Four of these show the measured temperature on a controller in a cabinet door, so 200,000 are used a year.

- The figure has seven segments and a decimal point, is at least 12 mm tall and must read clearly beside its neighbours.
- Digits sit on a circuit board at a pitch of 13.2 mm. The board is 1.6 mm thick, with two rows of five 0.8 mm holes per digit. Holes are 2.54 mm apart, and the rows 15.24 mm.
- All four share an opening of 53 x 19.8 mm in the front frame.
- A foil covers them 8.5 mm above the board; they must not touch it.
- Ambient temperature is 0 to 50 °C.

A figure height of 14.2 mm is a common LED size above the 12 mm asked for, and its ten pins match the holes. It is bought.

The body is 12.6 x 19 mm. At the given pitch this leaves 0.6 mm between neighbours, and the row of four, 52.2 mm long, fits the opening. It is 8 mm high, so its face comes within 0.5 mm of the foil.

The figure is 8 mm wide with strokes of 1.3 mm, and leans 10°. Each segment and the point has a well of its own for its light-guiding resin, with opaque walls all round from the reflector's face down to its LED chip, 2 mm below. With openings only 1 mm deep over a shared 1 mm space for the resin, light would pass behind the bars and dark segments would glow beside lit ones. Longer bars alone would not cure this, as the space would also run round the figure and inside its loops, so the reflector is solid there. The segments' tips are cut back by 0.35 mm, which leaves walls of at least 0.3 mm between the wells. With 0.15 mm, the walls would thin to under 0.1 mm at the sharp corners, too little to mould or to stop the light. The digit that is bought must have such wells. The resin is a part of its own, and its designer is asked for eight separate pieces, 2 mm deep, that fill the wells with no layer joining them. The pins are 0.5 mm thick and 3 mm long, enough to pass the board and be soldered.

The part in CadQuery (millimetres):

```python
"""Large digit."""

from math import radians, tan
import cadquery as cq

SLANT = 10
SEGMENT_GAP = 0.35  # leaves opaque walls of at least 0.3 between the wells
PV_FIGURE = (8, 14.2, 1.3)
PV_BODY = (12.6, 19, 8)
RESIN_T = 2  # from the face down to the LED chips
PIN_PITCH, LEAD_D, LEAD_L = 2.54, 0.5, 3


def row(count, pitch, middle=0):
    return [middle + (i - (count - 1) / 2) * pitch for i in range(count)]


PV_PINS = [(x, y) for x in row(5, PIN_PITCH) for y in row(2, 6 * PIN_PITCH)]


def all_round(quarter):
    """A doubly symmetric outline from its upper right quarter."""
    half = [(x, -z) for x, z in reversed(quarter)] + quarter
    return half + [(-x, -z) for x, z in half]


def figure(width, height, stroke):
    """Seven slanted segments and the decimal point."""
    w, h, slant = (width - stroke) / 2, (height - stroke) / 2, tan(radians(SLANT))
    level = [cq.Location((y * slant, y, 0)) for y in (-h, 0, h)]
    upright = [
        cq.Location((x + y * slant, y, 0), (0, 0, 1), 90 - SLANT)
        for x in (-w, w)
        for y in (-h / 2, h / 2)
    ]
    bars = cq.Sketch()
    for places, tip in ((level, w - SEGMENT_GAP), (upright, h / 2 - SEGMENT_GAP)):
        outline = all_round([(tip, SEGMENT_GAP / 3), (tip - stroke / 2, stroke / 2)])
        bars = bars.push(places).polygon(outline + outline[:1]).reset()
    return bars.push([(width / 2 + 0.6 * stroke, -h)]).circle(0.55 * stroke).reset()


def segments(body, size):
    """The light-guiding resin of an LED digit, a separate piece for each segment and the point."""
    plane = cq.Workplane("XY", origin=(0, 0, body[2] - RESIN_T))
    return plane.placeSketch(figure(*size)).extrude(RESIN_T)


body = PV_BODY
size = PV_FIGURE
pins = PV_PINS

leads = cq.Workplane("XY").pushPoints(pins).circle(LEAD_D / 2).extrude(-LEAD_L)

result = (
    cq.Workplane("XY")
    .box(*body, centered=(True, True, False))
    .union(leads)
    .cut(segments(body, size))
)
```
